In a lock's turning plug, sliding plates decide whether the key fits; this one answers to an uncut place on the key. All positions are from the plug's axis. It slides in a slot 5.15 × 1.35 mm through a 13.8 mm plug in a 13.9 mm bore. The key is 2.5 mm thick, its edges 3.8 mm either side and thinned by grooves to 1.7 mm, within 0.95 mm of its mid-plane; with it in, both ends of the plate must lie inside the plug. With it out, a 1.7 mm coil spring, centred 3.6 mm to the side and ending 1.4 mm along the slot, pushes the plate out 1.2 mm, where a fixed lip stops it: the lip's face is 4.0 mm along, and it begins 4.2 mm to the side. At each end of the slot the bore's wall has a channel for the plate's end, 5.2 mm wide and reaching 8.75 mm from the axis. A forced plug then loads the plate's end sideways with up to 156 N. Greased, salty surroundings; 100,000 locks a year.

Brass C260 slides well on zinc and doesn't rust, and a flat plate of this shape is a stamping. It is 1.2 mm thick and 5 mm wide, with 0.075 mm of play on each side in the slot.

The ends follow a 13.6 mm circle, so they lie 0.1 mm under the plug's surface when the key is in. The corners are rounded by 0.3 mm, so a plate that is slightly off is cammed in instead of catching.

The window is 7.75 × 2.8 mm. One end lies exactly 3.8 mm from the middle and rides on the key's edge. The webs beside it are 1.1 mm, about one thickness, which is what the punch needs.

An arm on one side reaches 4.6 mm from the axis. Its front is the spring's seat; its back, at 2.8 mm, meets the lip after 1.2 mm. Forced, the end stands 1.04 mm into the channel at its flank, of which the rounded corner takes 0.21 mm. It so bears on 1.2 × 0.83 mm at most: 156 MPa or more. Half-hard C260 yields at over 300 MPa and carries that; soft C260, at some 100 to 150 MPa, would dent, so the strip must be half-hard.

CAD program (OpenSCAD, mm):

```openscad
// Wafer A.

$fn = 96;

BLADE_W = 7.6;
BLADE_T = 2.5;
CODE_STEP = 0.6;
WAFER_T = 1.2;
WAFER_W = 5;
WAFER_L = 13.6;
WAFER_CORNER = 0.15;
WAFER_LEAD = 0.3;  // rounds the ends: the channel's edge cams in a wafer that is 0.25 off, and stops one that is a step off
WAFER_WINDOW = [BLADE_W + 0.15, BLADE_T + 0.3];
WAFER_WINDOW_R = 0.5;
ARM_Y = 4.6;
ARM_SEAT = 1.4;
ARM_TIP = 1.4;
ARM_ROOT = 3;
STAKE_LAP = 0.4;

function cut_height(depth) = BLADE_W / 2 - depth * CODE_STEP;

module round_outer(r) {
    offset(r = r) offset(delta = -r) children();
}

module round_inner(r) {
    offset(r = -r) offset(delta = r) children();
}

module blank() {
    round_outer(WAFER_LEAD)
        intersection() {
            circle(d = WAFER_L, $fn = 360);
            square([2 * WAFER_L, WAFER_W], center = true);
        }
}

module arm() {
    flank = WAFER_W / 2;
    back = ARM_SEAT + ARM_TIP;
    polygon([
        [ARM_SEAT, 0],
        [ARM_SEAT + ARM_ROOT, 0],
        [ARM_SEAT + ARM_ROOT, flank],
        [back, ARM_Y - 2 * STAKE_LAP],
        [back, ARM_Y],
        [ARM_SEAT, ARM_Y],
    ]);
}

module window(depth) {
    translate([-cut_height(depth), -WAFER_WINDOW[1] / 2])
        round_outer(WAFER_WINDOW_R)
            square(WAFER_WINDOW);
}

// The window's edge at -x rides on the key. The arm sits on the spring and stops at the plug's staked lip.
module wafer(depth) {
    linear_extrude(height = WAFER_T, center = true)
        difference() {
            round_inner(WAFER_CORNER)
                round_outer(WAFER_CORNER)
                    union() {
                        blank();
                        arm();
                    }
            window(depth);
        }
}

wafer(0);
```
